- Holds the drive's fixed bracket out from a conveyor's side rail, together with a second plate 160 mm further along.
- Datum: the driven roller's axle line. This plate stands 80 mm to one side of it, square to the bracket.
- The rail's web is 4.2 degrees out of parallel with the bracket. The space between them here is 62.0 to 62.4 mm.
- The web is flat from 55 mm below the axle line to 52 mm above it, between its bends.
- Load when starting: the drive chain pulls up with 6.7 kN, of which this plate can take (80 + 46) / 160, or 5.3 kN. The pull acts 84 mm from the bracket's back, on the rail's side.
- A 22 kg gearmotor hangs 138 mm beyond the bracket's back and about 150 mm to this side of the datum, which puts about 0.3 kN on this plate.
- Indoors, dry and dusty. It is never taken off.
- 200 a year.

This plate works as a short beam on edge, bent most where it meets the bracket. There it carries 5.3 kN × 84 mm plus 0.3 kN × 138 mm, about 490 N m. At 96 mm high and 5.7 mm thick it has 8755 mm³, so the stress is 56 MPa. At half the height it would be about 225 MPa, too near the 235 MPa at which S235 yields for a welded joint that sees every start.

The height also suits the rail: 96 mm, centred on the axle line, stays on the flat of the web, with 4 mm left below the upper bend.

It is a plain rectangle, 62 mm long. The rail's slant opens a gap of only 0.4 mm across the plate's thickness, which the weld fills, so the end needs no bevel. It is laser cut, welded to the rail and the bracket, and powder coated with the frame.

The model, in FreeCAD:

```python
"""Long gusset. Its origin lies on the bracket's back, level with the axle line and 80 mm to one side of it; the rail is toward -x."""

import math

import FreeCAD as App
import Part
from FreeCAD import Vector

IN = 25.4
RAIL_T = 5.7  # 4 gauge
BETWEEN_RAILS = 49 * IN  # between the inner faces of the conveyor's two side rails
WEB_X = BETWEEN_RAILS / 2
SLANT = 3.625 * IN / BETWEEN_RAILS
SKEW = math.atan(SLANT)
BRACKET_IN = 686
GUSSET_Y, GUSSET_H = 80, 96


def gusset_length(y):
    """From the rail's web to the skewed bracket, on the gusset's shorter side."""
    return BRACKET_IN - (WEB_X + RAIL_T) / math.cos(SKEW) - (y + RAIL_T / 2) * SLANT


y = -GUSSET_Y
length = gusset_length(y)

result = Part.makeBox(length, RAIL_T, GUSSET_H, Vector(-length, -RAIL_T / 2, -GUSSET_H / 2))
Part.show(result)
```
